A toy robot's right leg is a load-carrying link dressed in two shells. This is the front shell.

Distances run outward from the toy's middle, forward from the hip axis, and up from the floor, with the leg upright.
- The leg swings 7.2° each way about the hip axis, 106 mm up.
- Link: a fin 2.6 mm thick, centred on the joint plane, with slots for 2.3 mm screws 33 mm out, 42 and 84 mm up. Hubs on the hip axis reach inward from it.
- Rear shell: meets at the joint plane and brings those screws from behind.
- Body: leaves a space below 116 mm, from 17.2 mm outward at the joint plane and from 18.1 mm at its front.
- Foot: its top, 32 mm up, has an opening from 15.5 to 50.5 mm out that reaches 19 mm forward, and 20 mm over its middle 22 mm.
- A round cap, 13 mm across, sits 38.4 mm out and 106.2 mm up, its axis 28° above level. Its 4 mm stem with a 7 mm head is caught in the joint.
- Children grip the leg and pull with 67 N.
- 200,000 a year.

The link carries the walking loads, so this shell gives shape and stands up to hands. It is an ABS moulding with a 1.8 mm wall that draws straight forward from the joint plane.

Two bosses end 1.3 mm before that plane, on the face of the link's fin. The screws pull both shells together on the fin and clamp it, so the leg needs no other fixing. A tongue along the joint keeps the shells flush up to a height of 97 mm.

The shin is 34 mm wide and starts 24 mm up, inside the foot's opening, so its lower edge never shows. The thigh's inner side stays about 1.8 mm off the body. The top ends 115.3 mm up and slopes down to the front by 7.2°, the angle of the swing, or its front corner would rise against the body as the leg swings forward. A notch lets the link's hubs through. A round seat holds half the cap's stem. Raised plates and a shallow knee groove are for looks.

CAD program (CadQuery, mm):

```python
"""Right leg front."""

import math
import cadquery as cq

WALL = 1.8
DRAFT, SHUT = 1.5, 3  # SHUT: where steel shuts on steel
RIB_DRAFT = 0.6
PIN_DRAFT = 0.55
LIP_HIGH, LIP_INSET = 0.9, 1.05  # tongue on each front half
BEVEL = 25  # of raised panels
PILOT, BOSS = 1.8, 4.6
STUD, STUD_HEAD, STUD_LONG, STUD_PLAY = 4, 7, 2.0, 0.1  # behind the hip cap
HIP_Z = 106
LEG = ((21, 17, 49, 16, 20), (33, 16, 50, 16.5, 20.5), (55, 16.5, 47, 16.5, 21.3), (72, 18.5, 43.5, 15.5, 21.5), (88, 19, 43, 16, 21.5), (98, 19, 42, 16, 21.5),
       (106, 19, 37.8, 15.5, 21.3), (112, 19, 34.3, 14.3, 18.3), (119, 19, 30.5, 12, 11.5))
LEG_POWER, LEG_Z, KNEE_Z = 3, (24, 115.3), 73
SHIN_PLATE = ((23, 26, 1), (42.5, 26, 1), (38, 71, 2), (24.5, 71, 2))
THIGH_PLATE = ((25.5, 75, 1), (36.5, 75, 1), (34, 103, 3), (25.5, 103, 3))
PLATE_HIGH, PLATE_Y = 0.8, -16
HIP_CAP_D, HIP_CAP_X, HIP_CAP_Z, HIP_CAP_TILT = 13, 38.4, 106.2, 28
LEG_SCREW_X = 33
LEG_SCREWS = (42, 84)
EAR_THICK = 2.6
LINK_X = 26
CRANK_R = 2.5
CRANK_OVER_HIP = 20
STRIDE = math.degrees(math.asin(CRANK_R / CRANK_OVER_HIP))  # of each leg, each way


def tan(angle):
    return math.tan(math.radians(angle))


def rod(start, length, d, draft):
    """A round bar towards the front, d across at its start, that grows by the draft."""
    cone = cq.Solid.makeCone(d / 2, d / 2 + length * tan(draft), length, cq.Vector(*start), cq.Vector(0, -1, 0))
    return cq.Workplane(obj=cone)


def rounded(corners, y, grow):
    """The outline at y through corners (x, z) or (x, z, radius), counterclockwise, grown all round."""
    points = [cq.Vector(c[0], c[1], 0) for c in corners]
    outline = cq.Workplane("XZ", origin=(0, y, 0))
    for k, p in enumerate(points):
        a = (p - points[k - 1]).normalized()
        b = (points[(k + 1) % len(points)] - p).normalized()
        turn = a.getAngle(b)
        out = cq.Vector(a.y + b.y, -(a.x + b.x), 0).normalized()
        p = p + out * (grow / math.cos(turn / 2))
        r = max(corners[k][2] + grow, 0.2) if len(corners[k]) > 2 else 0
        back = r * math.tan(turn / 2)
        start = p - a * back
        outline = outline.lineTo(start.x, start.y) if k else outline.moveTo(start.x, start.y)
        if r:
            outline = outline.threePointArc(p - out * (r * (1 / math.cos(turn / 2) - 1)), p + b * back)
    return outline.close().val()


def prism(corners, start, end, draft, grow=0.0):
    """An outline in x and z, run along y; it grows from its start by the draft."""
    first = rounded(corners, start, grow)
    last = rounded(corners, end, grow + abs(end - start) * tan(draft))
    return cq.Workplane(obj=cq.Solid.makeLoft([first, last], True))


def oblong(u0, u1, v0, v1):
    return [(u0, v0), (u1, v0), (u1, v1), (u0, v1)]


def section(z, sizes, power, lean, past):
    """The front outline at height z. sizes: its reach to -x, +x, the front and the rear. power: 2 an ellipse, 3 full, 5 nearly square."""
    middle, half = (sizes[1] - sizes[0]) / 2, (sizes[0] + sizes[1]) / 2
    deep = sizes[2] + past
    slant = min(lean * deep, 0.6 * half)
    fine = []
    for k in range(401):
        t = k * math.pi / 400
        rise = abs(math.sin(t)) ** (2 / power) if 0 < k < 400 else 0
        across = math.copysign(abs(math.cos(t)) ** (2 / power), math.cos(t))
        fine.append(cq.Vector(middle + (half - slant * rise) * across, past - deep * rise, z))
    run = [0.0]
    for a, b in zip(fine, fine[1:]):
        run.append(run[-1] + (b - a).Length)
    points = [fine[0]]
    for k in range(1, 12):
        s = run[-1] * k / 12
        i = max(j for j, length in enumerate(run) if length <= s)
        points.append(fine[i] + (fine[i + 1] - fine[i]) * ((s - run[i]) / (run[i + 1] - run[i])))
    points.append(fine[-1])
    ways = [cq.Vector(-slant, -out * deep, 0).normalized() * (run[-1] / 12) for out in (1, -1)]
    curve = cq.Edge.makeSpline(points, tangents=ways, parameters=[float(k) for k in range(13)], scale=False)
    return cq.Wire.assembleEdges([curve, cq.Edge.makeLine(points[0], points[-1])])


def even(rows):
    """Rows at even steps, on curves that pass through the given ones and never overshoot them."""
    steps = [math.hypot(b[0] - a[0], max(abs(v - u) for u, v in zip(a[1:], b[1:]))) for a, b in zip(rows, rows[1:])]
    rates = [[(v - u) / h for u, v in zip(a, b)] for a, b, h in zip(rows, rows[1:], steps)]
    slopes = [rates[0], *([2 * p * q / (p + q) if p * q > 0 else 0 for p, q in zip(a, b)] for a, b in zip(rates, rates[1:])), rates[-1]]
    out, count = [], 2 * len(rows) - 2
    for i in range(count):
        s, k = i * sum(steps) / (count - 1), 0
        while k < len(steps) - 1 and s > steps[k]:
            s, k = s - steps[k], k + 1
        t, h = s / steps[k], steps[k]
        out.append([(1 + 2 * t) * (1 - t) ** 2 * a + t * (1 - t) ** 2 * h * p + t * t * (3 - 2 * t) * b + t * t * (t - 1) * h * q
                    for a, b, p, q in zip(rows[k], rows[k + 1], slopes[k], slopes[k + 1])])
    return out


def leg_skin(inset):
    """The smooth front half through the rows of LEG (z, x0, x1, front, rear), inset under their skin, with draft, reaching past the seam."""
    rows, wires = even([(z, -x0, x1, front, rear) for z, x0, x1, front, rear in LEG]), []
    for k, (z, *sizes) in enumerate(rows):
        a, b = rows[max(k - 1, 0)], rows[min(k + 1, len(rows) - 1)]
        slopes = [(v - u) / (b[0] - a[0]) for u, v in zip(a[1:], b[1:])]
        shift = inset * sum(s / math.hypot(1, s) for s in slopes) / 4
        sizes = [size + s * shift - inset * math.hypot(1, s) for size, s in zip(sizes, slopes)]
        lean = tan(DRAFT) * min(math.hypot(1, max(map(abs, slopes[:2]))), 4)
        wires.append(section(z + shift, sizes, LEG_POWER, lean, LIP_HIGH + 0.5 + inset / 10))
    return cq.Workplane(obj=cq.Solid.makeLoft(wires))


def between(y0, y1):
    """All that lies between two planes parallel to the seam."""
    return cq.Workplane(origin=(0, (y0 + y1) / 2, 0)).box(600, y1 - y0, 600)


def boss(x, z, y):
    """A front half's screw boss, which ends at y."""
    pilot = rod((x, y + 1, z), 42 + y, PILOT + 0.02, -PIN_DRAFT)  # the cored hole for a self-tapping screw
    return rod((x, y, z), 40 + y, BOSS, RIB_DRAFT).cut(pilot)


def turned(profile):
    """The solid of revolution about the hip cap's axis of a closed profile of (radius, z); the cap lies on z = 0."""
    tilt = math.radians(HIP_CAP_TILT)
    plane = cq.Plane((HIP_CAP_X, 0, HIP_CAP_Z), (0, 1, 0), (math.sin(tilt), 0, -math.cos(tilt)))
    return cq.Workplane(plane).polyline(profile).close().revolve(360, (0, 0, 0), (0, 1, 0))


under_skin = leg_skin(WALL / 2)

# The shell, with its screw bosses
inside = leg_skin(WALL)
for screw_z in LEG_SCREWS:
    inside = inside.cut(boss(LEG_SCREW_X, screw_z, -EAR_THICK / 2))
part = leg_skin(0).cut(inside)

# The tongue along the seam, which stops short of the hip
flush = cq.Workplane(origin=(0, -5, 97 - 0.3)).box(60, 10, 33.3, centered=False)
tongue = leg_skin(LIP_INSET).intersect(between(-1, LIP_HIGH).cut(flush))
part = part.cut(between(0, 100).cut(tongue))

# The seat of the hip cap
r = HIP_CAP_D / 2
seat = turned([(0, 0), (1.5, 0), (r, -0.15), (r + 1.2, -3), (0, -3)])
part = part.union(seat.intersect(between(-20, 0)).cut(under_skin))

# Raised panels with bevelled edges
plate_skin = leg_skin(-PLATE_HIGH)
for plate in (SHIN_PLATE, THIGH_PLATE):
    outline = prism(plate, PLATE_Y - 4, PLATE_Y + 8, BEVEL, -4 * tan(BEVEL))
    part = part.union(plate_skin.intersect(outline).cut(under_skin))

# The groove at the knee
knee = prism(oblong(0, 60, KNEE_Z - 0.4, KNEE_Z + 0.4), 4, -25, RIB_DRAFT)
part = part.cut(knee.cut(leg_skin(0.45)))

# The top slopes by the stride, to clear the torso.
low, top = LEG_Z
part = part.cut(prism(oblong(0, 60, top, 140), 4, -25, STRIDE, -4 * tan(STRIDE)))
part = part.cut(prism(oblong(0, 60, 0, low), 4, -25, SHUT, -4 * tan(SHUT)))

# The notch for the links' hubs, and the room for the cap's stud.
part = part.cut(prism(oblong(10, LINK_X - 2, HIP_Z - 5.6, 130), -4.2, 4, SHUT))
neck, head = STUD / 2 + STUD_PLAY, STUD_HEAD / 2 + 0.3
stud_room = turned([(0, 1), (neck, 1), (neck, STUD_PLAY - STUD_LONG), (head, STUD_PLAY - STUD_LONG - 0.05), (head, -STUD_LONG - 2), (0, -STUD_LONG - 2)])
part = part.cut(stud_room)

result = part.mirror("YZ")
```
